Needed: the frame that holds a solar laminate down in its plastic tray, on a robot that works outdoors in paddies.

Datum: middle of the tray's front edge, x aft.

- Tray: 306 x 108 mm with 7 mm corners. Its rim is level with the laminate's top.
- Laminate: 240 x 92 mm, centred at x 154. Its cells cover 219 x 76 mm in the middle and must not be shaded.
- Silicone bonds the laminate's middle to the tray. Its ends slide by up to 1 mm as the tray warms to 70 °C, and must stay covered.
- Four 2.2 mm tapping screws go into the tray, 6.5 mm in from the edges at each corner.
- Hands grip the panel's edge.
- Full sun and rain.
- 20 a year.

Because rim and laminate are level, a flat sheet does the job. I cut it by laser from 1.5 mm black ASA, which keeps its strength in sunlight; thin sheet also throws little shadow and holds back little rain.

The outline repeats the tray's. The window is 225 x 82 mm, which leaves 3 mm round the cells. It overlaps the laminate by 7.5 mm at the ends and 5 mm at the sides, so 1 mm of sliding never uncovers an end. The window is centred on the laminate, 1 mm aft of the panel's middle.

The screw holes are 2.5 mm, clear of the 2.2 mm thread, so the screws pull the frame down instead of cutting into it. The upper outer edge is rounded by 1 mm on the router afterwards, because people lift the robot there.

The four corner screws alone don't keep the frame down along its long sides. These are 13 mm wide, and the corner screws are 293 mm apart. Once the sun makes such a side 5 °C warmer than the tray, it is 0.14 mm too long and bows up by over 3 mm, just where hands grip. So each long side has three more 2.5 mm holes for the same screws, at x 70, 154 and 238, 4 mm in from the edge. The tray has solid stops there, and I ask its designer for a 1.8 mm pilot hole, 6 mm deep, in each of the six. No span along the sides is over 84 mm, and they stay flat up to a difference of about 11 °C. At 15 °C a span would lift by about 1 mm.

CAD program (CadQuery, mm):

```python
"""Bezel."""

import cadquery as cq

SIDES = (-1, 1)  # port, starboard
TAP_CLEAR = 2.5
PANEL_L, PANEL_W, PANEL_R = 306, 108, 7
BEZEL_BLEND = 1
BEZEL_T, WINDOW, WINDOW_X, BEZEL_EDGE = 1.5, (225, 82), 154, 6.5
BEZEL_PLACES = [(x, s * (PANEL_W / 2 - BEZEL_EDGE)) for x in (BEZEL_EDGE, PANEL_L - BEZEL_EDGE) for s in SIDES]
TRAY_STOPS, STOP_EDGE = (70, 154, 238), 4  # screws into the tray's stops keep the long sides flat
STOP_PLACES = [(x, s * (PANEL_W / 2 - STOP_EDGE)) for x in TRAY_STOPS for s in SIDES]

window = (
    cq.Workplane("XY")
    .center(WINDOW_X, 0)
    .rect(*WINDOW)
    .extrude(BEZEL_T)
    .edges("|Z")
    .fillet(1.5)
)

bezel = (
    cq.Workplane("XY")
    .center(PANEL_L / 2, 0)
    .rect(PANEL_L, PANEL_W)
    .extrude(BEZEL_T)
    .edges("|Z")
    .fillet(PANEL_R)
    .faces(">Z")
    .edges()
    .fillet(BEZEL_BLEND)
    .cut(window)
)

holes = (
    cq.Workplane("XY")
    .pushPoints(BEZEL_PLACES + STOP_PLACES)
    .circle(TAP_CLEAR / 2)
    .extrude(BEZEL_T)
)

result = bezel.cut(holes)
```
